- Seals a servo's lead where it leaves the case, and keeps it from being bent sharply or pulled out.
- Lead: a flat ribbon of three round cores, 1.6 across at 1.6 pitch. Its axis is the datum, 1.8 below the seam between two case sections.
- Case: an end wall 1.1 thick at the middle, curved inside to R8.9. A notch in it, 6.6 wide with R1 lower corners, is open at the seam and reaches 3.4 below it. The upper section closes it.
- The upper section's lip reaches 1 below the seam, just inside the wall.
- The seam's O-ring, 0.5 thick, passes across the notch in a rebate 0.4 deep, out to R9.5.
- Mud, hosing, grease inside, and careless tugs on the lead.
- One a servo, 3,000 a year.

Water can enter round the notch and along the cores, so the part is tight on both. Nitrile is used because it stands grease as well as water. It is moulded, with a slide forming the passage for the lead.

The neck is 0.2 larger than the notch at the sides and below, and stands 0.2 above the seam outside the O-ring, so closing the case squeezes it all round. Its top is cut back 0.4 below the seam where the O-ring runs, so the ring carries on over it. Each core has a 1.4 hole, 0.2 tight, and a 0.5 slot takes the webs between them.

The passage lies 0.4 below the datum, 2.2 below the seam. On the datum, only 0.1 of rubber would be left between the core holes and the top of the inner flange, which is too thin to mould soundly, and the cores would lie against the metal lip. The lower passage leaves 0.5 above the holes in the flange and 0.7 below them in the neck. The lead's designer is asked to bring it through the wall at that height.

Against tugs, the wall is gripped from both sides. Inside is a curved flange, 1 thick and 8.4 wide, that ends level with the lip's lower edge. Outside is a collar 7.6 wide and 6 high, which also covers the seam.

That holds the grommet, but not the lead, which would have only the squeeze of its holes: about 0.3 MPa over 75 mm², or some 11 N dry at a friction of 0.5, and less once greasy. A careless tug can exceed that and strain the joints inside the case. The lead is therefore bound tightly with waxed cord, 1.5 wide and 1 proud all round, against the flange's inner face. Six turns of 0.5 cord, three wide and two deep, with 10 N left in each, press on the lead with 6 × 2π × 10, or about 380 N; even at a greasy friction of 0.1 they hold some 38 N. The binding is 3.6 high, so it can't follow the lead through the 2.4 between the lip and the bottom of the notch. It is tied once the grommet is on the lead, before both go into the case; the model shows the moulding alone, without it. The lead's designer is asked to keep the lead straight for 2.3 behind the flange, as room for the binding.

Beyond the collar the boot tapers, ending 3.8 from the case, so the lead bends gradually.

The part in FreeCAD (millimetres):

```python
"""Grommet. Origin: on the datum, 1.8 below the seam, in the end face of the case."""

import math

import FreeCAD as App
import Part
from FreeCAD import Vector

LENGTH = 40
WIDTH = 20
LOWER_SEAM = 12.1
OUTPUT_X = -10
CAVITY_R = 8.9
LIP_H = 1
REBATE_R = 9.5
REBATE_DEPTH = 0.4
NOTCH_W, NOTCH_Z, NOTCH_R = 6.6, 8.7, 1
BREAK = 0.1
CORE_D, LEAD_Z = 1.6, 10.3
COLLAR_W, COLLAR_Z, COLLAR_H, COLLAR_L = 7.6, 8.3, 6, 1.2
BOOT_L, BOOT_ROOT, BOOT_TIP, BOOT_R = 3.8, (7, 5.3), (6.4, 4.4), 1.2
FLANGE_W, FLANGE_T, FLANGE_Z = 8.4, 1, 7.8
NECK_SQUEEZE, CORE_HOLE_D, WEB_SLOT = 0.2, 1.4, 0.5  # the grommet is tight in its notch and on the lead
PASSAGE_DROP = 0.4  # below the datum: leaves 0.5 of rubber over the core holes in the flange


def outline(x, points):
    """A closed wire across x: a line, then an arc through the next point, and so on in turn."""
    p = [Vector(x, y, z) for y, z in points]
    p.append(p[0])
    edges = []
    for i in range(0, len(p) - 1, 3):
        edges.append(Part.LineSegment(p[i], p[i + 1]).toShape())
        edges.append(Part.Arc(p[i + 1], p[i + 2], p[i + 3]).toShape())
    return Part.Wire(edges)


def rounded_rectangle(x, width, height, low, r):
    """Centred on y = 0, with its lower side at z = low."""
    y, top = width / 2, low + height
    k = r * (1 - math.sqrt(0.5))
    return outline(x, [
        (-y + r, low), (y - r, low), (y - k, low + k),
        (y, low + r), (y, top - r), (y - k, top - k),
        (y - r, top), (-y + r, top), (-y + k, top - k),
        (-y, top - r), (-y, low + r), (-y + k, low + k),
    ])


def lead_passage():
    """A tight hole for each core and a slot for the webs between them, along x through the grommet."""
    r, h = CORE_HOLE_D / 2, WEB_SLOT / 2
    d = math.sqrt(r**2 - h**2)  # from a core's centre to where its hole meets the slot
    wire = outline(-2 * BOOT_L, [
        (d, -h), (CORE_D - d, -h), (CORE_D + r, 0),
        (CORE_D - d, h), (d, h), (0, r),
        (-d, h), (-CORE_D + d, h), (-CORE_D - r, 0),
        (-CORE_D + d, -h), (-d, -h), (0, -r),
    ])
    return Part.Face(wire).extrude(Vector(4 * BOOT_L, 0, 0))


axis_x, seam = LENGTH / 2 + OUTPUT_X, LOWER_SEAM - LEAD_Z

base = Vector(axis_x, 0, FLANGE_Z - LEAD_Z)
flange = Part.makeCylinder(CAVITY_R, LOWER_SEAM - LIP_H - FLANGE_Z, base)
flange = flange.cut(Part.makeCylinder(CAVITY_R - FLANGE_T, LOWER_SEAM, base))
flange = flange.common(
    Part.makeBox(axis_x, FLANGE_W, LOWER_SEAM, Vector(-axis_x / 2, -FLANGE_W / 2, -LOWER_SEAM / 2))
)

neck_h = 2 * (LOWER_SEAM - NOTCH_Z + NECK_SQUEEZE)
neck = Part.Face(
    rounded_rectangle(0, NOTCH_W + 2 * NECK_SQUEEZE, neck_h, seam - neck_h / 2, NOTCH_R + NECK_SQUEEZE)
).extrude(Vector(axis_x / 2, 0, 0))
neck = neck.cut(Part.makeBox(axis_x, WIDTH, WIDTH, Vector(0, -WIDTH / 2, seam + NECK_SQUEEZE)))
neck = neck.cut(Part.makeCylinder(CAVITY_R, 2 * LEAD_Z, Vector(axis_x, 0, -LEAD_Z)))
# the seam's O-ring runs over the neck
rebate_z = seam - REBATE_DEPTH
neck = neck.cut(Part.makeCylinder(REBATE_R, LEAD_Z - rebate_z, Vector(axis_x, 0, rebate_z)))

collar = Part.Face(
    rounded_rectangle(-COLLAR_L, COLLAR_W, COLLAR_H, COLLAR_Z - LEAD_Z, BOOT_R)
).extrude(Vector(COLLAR_L, 0, 0))

sections = [
    rounded_rectangle(-x, *size, COLLAR_Z - LEAD_Z + BREAK, BOOT_R)
    for x, size in ((COLLAR_L, BOOT_ROOT), (BOOT_L, BOOT_TIP))
]
boot = Part.makeLoft(sections, True, False)

grommet = neck.fuse(flange)  # the binding on the lead bears against its inner face
grommet = grommet.fuse(collar).fuse(boot).removeSplitter()
grommet = grommet.cut(lead_passage().translated(Vector(0, 0, -PASSAGE_DROP)))

result = grommet.removeSplitter()
Part.show(result)
```
